The pan closes the underside of a 78 g foam quadcopter between two vertical ducts. Datum: body centre, y aft, z up, mm; the floor is z −7.5.

- Ducts: 56 bore, axes (0,−69) and (0,61.5).
- Foam belly: z 17. Chassis bosses end there with 1.1 bores: (±23.5,−25), (±23.5,31.3).
- Shut the foam's notches: along y 0, 11.3 wide at z 17, out to x ±34.5; and 3.6 wide from (±11.5,−33.3) to 5.2 lamp rings at (±32,−48.5).
- Battery door: x ±18, y −29 to 30.5, z 11 to 11.7. Two front hooks, 2.4 long, lie on the pan. A latch 9.6 wide needs an edge at y 35 for its 1 mm barb. The battery loads these with about 12 N in a drop.
- Switch: face z 13.6 at (0,−33); lever 4 long, travel 2.
- Guard the front motor, in a cap with its underside at z 6.8 at (0,−69), from the floor. Keep the cap's vents there open: one of 1.8 in the middle, six of 1.4 on a 5.2 circle.
- 200,000 a year.

The battery needs depth and the craft needs lightness, so the pan is a shallow dish in 0.7 mm injection moulded PP. Its flat floor lies at z 11 and its sides lean out to x ±26.2 at the foam. Four 1.4 × 5 screws sit in wells in those sides. Thin tabs reach out into the foam's notches, with about 0.6 mm free on each side at y 0 and 0.2 mm at the lamps.

The door opening has 0.25 mm of play. The latch edge at y 35 already lies in the rear duct's mouth, so the floor runs on as an eave to y 40. A plain 0.7 mm eave would bend under the barb. A rib 0.9 mm thick and 4 mm high stands 0.6 mm behind the barb and runs into the duct-side wall at both ends.

At the front a skid, 7 mm wide and 1.1 mm thick, runs under the motor, 12 mm above the floor. A rib 0.9 mm wide on it ends 0.1 mm below the motor's cap and carries a knock. It leaves the six outer vents clear, but covers about 60% of the middle one. The rib must get a 2 mm gap there, at y −70 to −68; it still meets the cap on both sides of it. A raised plate and a well surround the switch.

The model, in FreeCAD:

```python
"""Belly pan."""

import math

import FreeCAD as App
import Part
from FreeCAD import Vector

DRAFT = 0.7
WALL = 0.75
PAN_WALL = 0.7
NOSE_Y, TAIL_Y, WING_X = -69, 61.5, 66.5
KEEL_DUCT, WING_DUCT = 56, 60
BELLY_Z = 17
LAMP = (32, -48.5)
LAMP_RING = 5.2
LAMP_WAY = (11.5, -33.3)
LAMP_WAY_W = 3.2
SMALL = 1.4
FLANGE_W = 10.2
PAN_Z, PAN_FLAT, PAN_RIM, PAN_LIP, PAN_Y, EAVES = 11, 19.5, 26.2, 0.4, (-57, 49), (-47.3, 40)
PAN_SCREWS, PAN_SEAT, PAN_PIP, PAN_TAB = [(23.5, -25), (23.5, 31.3)], 16.1, (26, 5), 1
SKID_W, SKID_T, SKID = 7, 1.1, [(-40.7, PAN_Z + PAN_WALL), (-49, PAN_Z + PAN_WALL), (-60, 5.6), (-79, 5.6)]  # y and z of its upper face
SKID_DOT = -47.6
KEEPER_RIB = (0.6, 0.9, 4)  # gap behind the latch's barb, thickness and height: carries the rear eave across the latch's opening
SKID_RIB = (0.9, 1.1)  # width and height: bears on the nose motor's cap in a knock, and keeps its six outer vents open
DOOR, DOOR_PLAY = (18, -29, 30.5), 0.25
LATCH_W, LATCH_EDGE = 9.6, 35
BARB = 1
SWITCH_Y = -33
SWITCH_PLATE = (7.6, -40.7, -29.9)
SWITCH_WELL = (11.6, 3.6)
WELL_Z = 11.6
SWITCH_TRAVEL = 2
FLOOR_Z = PAN_Z + PAN_WALL


def slope(degrees):
    return math.tan(math.radians(degrees))


def both(half):
    """The whole of an outline that is symmetric about x = 0."""
    return half + [(-x, y) for x, y in reversed(half)]


def twins(shape):
    """A shape and its mirror image on the other side of x = 0."""
    return [shape, shape.mirror(Vector(0, 0, 0), Vector(1, 0, 0))]


def block(x0, x1, y0, y1, z0, z1):
    return Part.makeBox(x1 - x0, y1 - y0, z1 - z0, Vector(x0, y0, z0))


def slab(points, direction):
    return Part.Face(Part.makePolygon(points + points[:1])).extrude(direction)


def side_slab(outline, width):
    """An outline in (y, z), extruded to that width about x = 0."""
    return slab([Vector(-width / 2, y, z) for y, z in outline], Vector(width, 0, 0))


def tapered(x0, x1, y0, y1, z0, z1, draft=DRAFT):
    """A drafted block: full size at z0, and leaning in by draft toward z1."""
    wires = []
    for z in (z0, z1):
        d = (z - z0) * slope(draft)
        corners = [(x0 + d, y0 + d), (x1 - d, y0 + d), (x1 - d, y1 - d), (x0 + d, y1 - d), (x0 + d, y0 + d)]
        wires.append(Part.makePolygon([Vector(x, y, z) for x, y in corners]))
    return Part.makeLoft(wires, True, True)


def pin(x, y, d, start, end, draft=DRAFT):
    """A round post or core pin along z: d across at start, leaning in by draft toward end."""
    base, axis = Vector(x, y, start), Vector(0, 0, math.copysign(1, end - start))
    high = abs(end - start)
    if draft:
        return Part.makeCone(d / 2, d / 2 - high * slope(draft), high, base, axis)
    return Part.makeCylinder(d / 2, high, base, axis)


def rounded(box, r, y):
    """A box with its two upright edges at y rounded."""
    edges = [e for e in box.Edges if abs(e.CenterOfMass.y - y) < 0.01 and abs(e.CenterOfMass.x) > 0.01]
    return box.makeFillet(r, edges)


def arm_root(bore):
    """From a duct's axis to 0.3 mm outside its bore."""
    return bore / 2 + 0.3


def pan_section(wall=0.0):
    """The belly's flat-bottomed section, or the room in it, over the pan's length."""
    lean = (PAN_RIM - PAN_FLAT) / (BELLY_Z - PAN_LIP - PAN_Z)
    across = wall * math.hypot(1, lean)
    rim = [(PAN_RIM - across + PAN_LIP * lean, BELLY_Z)] if wall else [(PAN_RIM, BELLY_Z - PAN_LIP), (PAN_RIM, BELLY_Z)]
    outline = both([(PAN_FLAT - across + wall * lean, PAN_Z + wall), *rim])
    y0, y1 = PAN_Y[0] + wall, PAN_Y[1] - wall
    return slab([Vector(x, y0, z) for x, z in outline], Vector(0, y1 - y0, 0))


r, pad = KEEL_DUCT + 0.4, 0.6
ducts = [(0, NOSE_Y), (0, TAIL_Y)]
room = pan_section(PAN_WALL).cut([pin(x, y, r + 2 * PAN_WALL + 0.3, PAN_Z, BELLY_Z) for x, y in ducts])

# dish between the nose and tail ducts, with eaves that reach into them
pan = pan_section().common(tapered(-30, 30, *PAN_Y, PAN_Z, BELLY_Z))
pan = pan.cut([pin(x, y, r, PAN_Z, BELLY_Z, -DRAFT) for x, y in ducts])
pan = pan.cut(room)
front_eave = both([(PAN_FLAT, -38), (PAN_FLAT, EAVES[0] - 2.4), (14.5, EAVES[0] - 0.5), (3.5, EAVES[0])])
rear_eave = both([(PAN_FLAT, 31), (PAN_FLAT, EAVES[1] + 2.6), (15.2, EAVES[1])])
pan = pan.fuse([slab([Vector(x, y, PAN_Z) for x, y in eave], Vector(0, 0, PAN_WALL)) for eave in (front_eave, rear_eave)])
gap, thick, high = KEEPER_RIB  # both ends run into the tail duct's wall
keeper_y = LATCH_EDGE + BARB + gap
keeper = tapered(-PAN_FLAT, PAN_FLAT, keeper_y, keeper_y + thick, FLOOR_Z, FLOOR_Z + high)
pan = pan.fuse(keeper.common(pin(0, TAIL_Y, r + PAN_WALL, PAN_Z, BELLY_Z, 0)))
pan = pan.fuse(side_slab(SKID + [(y, z - SKID_T) for y, z in SKID[::-1]], SKID_W))
rib = [*SKID[:-1], (NOSE_Y - 5, SKID[-1][1])]
pan = pan.fuse(side_slab([(y, z - 0.2) for y, z in rib] + [(y, z + SKID_RIB[1]) for y, z in rib[::-1]], SKID_RIB[0]))
pan = pan.cut(pin(0, SKID_DOT, 1.1, PAN_Z - 1, PAN_Z - 0.05, 0))

# tabs that close the notches through which the wing arms and the lamps enter the foam
tab_end = WING_X - arm_root(WING_DUCT) - 1.6
arm_tab = block(PAN_RIM - 0.7, tab_end, -FLANGE_W / 2, FLANGE_W / 2, BELLY_Z, BELLY_Z + PAN_TAB)
a, b = Vector(*LAMP, BELLY_Z), Vector(*LAMP_WAY, BELLY_Z)
across = Vector(a.y - b.y, b.x - a.x, 0).normalize() * (LAMP_WAY_W / 2)
lamp_tab = slab([a + across, b + across, b - across, a - across], Vector(0, 0, PAN_TAB))
lamp_tab = lamp_tab.cut([
    block(-PAN_RIM + 0.7, PAN_RIM - 0.7, *PAN_Y, BELLY_Z, BELLY_Z + 1),
    pin(*LAMP, LAMP_RING + 0.3, BELLY_Z, BELLY_Z + 1, 0),
])
pip = pin(PAN_PIP[0], 0, PAN_PIP[1], BELLY_Z, BELLY_Z - 2, 10).cut(room)
for part in (arm_tab, lamp_tab, pip):
    pan = pan.fuse(twins(part))

# screw seats in the bevels
for x, y in PAN_SCREWS:
    pan = pan.fuse(twins(pin(x, y, 4.8, PAN_Z, BELLY_Z).common(pan_section())))
for x, y in PAN_SCREWS:
    pan = pan.cut(twins(pin(x, y, 3, PAN_SEAT, PAN_Z, -DRAFT)))
    pan = pan.cut(twins(pin(x, y, SMALL + 0.2, PAN_Z, BELLY_Z, 0)))

# openings for the door and its latch
w, y0, y1 = DOOR
pan = pan.cut(block(-w - DOOR_PLAY, w + DOOR_PLAY, y0 - DOOR_PLAY, y1 + DOOR_PLAY, PAN_Z - 1, FLOOR_Z))
pan = pan.cut(tapered(-LATCH_W / 2 - 0.4, LATCH_W / 2 + 0.4, DOOR[2], LATCH_EDGE, PAN_Z, BELLY_Z + 1, -DRAFT))

# switch: raised plate with a well, and a slot for the lever
w, y0, y1 = SWITCH_PLATE
pan = pan.fuse(rounded(block(-w, w, y0, y1, PAN_Z - pad, PAN_Z), 3, y0))
pan = pan.cut(rounded(block(-3.5, 3.5, y0 + 0.9, y0 + 4, PAN_Z - pad, PAN_Z), 1.5, y0 + 4))
u, v = SWITCH_WELL[0] / 2, SWITCH_WELL[1] / 2
pan = pan.fuse(block(-u - WALL, u + WALL, SWITCH_Y - v - WALL, SWITCH_Y + v + WALL, PAN_Z, WELL_Z + WALL))
pan = pan.cut(block(-u, u, SWITCH_Y - v, SWITCH_Y + v, WELL_Z - 3, WELL_Z))
lever = (3 + SWITCH_TRAVEL) / 2
pan = pan.cut(block(-lever, lever, SWITCH_Y - 1.25, SWITCH_Y + 1.25, WELL_Z, WELL_Z + WALL))

result = pan.removeSplitter()
Part.show(result)
```
